A toy's two legs are driven by eccentrics at the ends of this short shaft. Origin: its middle, distances along the axis.

- Eccentrics: from 5.6 to 9.8 mm on each side, with journals 6 mm across outside. They must turn with the shaft, half a turn apart, and must not go on the wrong way round.
- Clutch ring: 1.1 to 5.6 mm, turns with the shaft.
- Output gear: −0.9 to 1.1 mm. It runs free on the shaft and slides 0.6 mm toward the negative side.
- Coil spring round the shaft: −5.6 to −0.9 mm, 4.5 mm inside. Its thrust, about 15 N, must be held at both ends of the shaft.
- All bores will be made to suit the shaft.
- Torque up to 0.08 N m at 58 rpm. A push on a leg puts up to 154 N across an eccentric at 8.8 mm; its journal bears at 6.85 mm.
- 100,000 a year; bench assembly with hand tools.

A diameter of 3.5 mm leaves 1.25 mm of wall inside the 6 mm journals and 0.5 mm of room inside the spring. The torque is no problem: 16 × 80/(π × 3.5³) gives about 10 MPa. A push on a leg bends the flatted section with 154 × 1.95/3.3 = 91 MPa.

The shaft is turned from drawn bar of free-cutting steel, since the bar's own surface serves as the bearing for the gear. It is 23 mm long. Near each end a groove 2.3 mm in diameter takes a bought retaining clip, which lies against the eccentric and holds the spring's thrust.

Two flats, 0.5 mm deep, key the eccentrics and the clutch ring. They lie on the same side, so one milling set-up makes both. With a flat square to its throw, each eccentric fits one way only. Between −5.5 and 1.0 mm the shaft stays round, because the output gear turns and slides there. Chamfers of 0.45 mm help the parts on.

The part in CadQuery (millimetres):

```python
"""Crank shaft. A clip in each groove takes the clutch spring's thrust."""

import cadquery as cq

CRANK_D, CRANK_FLAT = 3.5, 0.5  # the flats lie square to the throw, so each eccentric goes on one way only
CLUTCH_X = (1.1, 2.9)
JOURNAL_X, ROCKER_X = 5.6, (7.8, 9.8)
CLIP_T = 0.6
CLIP_GROOVE_D = 2.3
CLIP_GROOVE_W = 0.7
CRANK_HALF, CRANK_CHAMFER, CLIP_GROOVE_X = 11.5, 0.45, ROCKER_X[1] + CLIP_T
CRANK_FLATS = [(-CRANK_HALF, 0.1 - JOURNAL_X), (CLUTCH_X[0] - 0.1, CRANK_HALF)]  # the output gear runs on the round between them

r, root, inner = CRANK_D / 2, CLIP_GROOVE_D / 2, CLIP_GROOVE_X - CLIP_GROOVE_W

shaft = cq.Workplane("XY").cylinder(2 * CRANK_HALF, r).edges("%CIRCLE").chamfer(CRANK_CHAMFER)

for z in (-CLIP_GROOVE_X, inner):
    groove = cq.Workplane("XY", origin=(0, 0, z)).circle(CRANK_D).circle(root).extrude(CLIP_GROOVE_W)
    shaft = shaft.cut(groove)

for z0, z1 in CRANK_FLATS:
    flat = cq.Workplane("XY").box(CRANK_D, r, z1 - z0, centered=(True, False, False))
    shaft = shaft.cut(flat.translate((0, r - CRANK_FLAT, z0)))

result = shaft
```
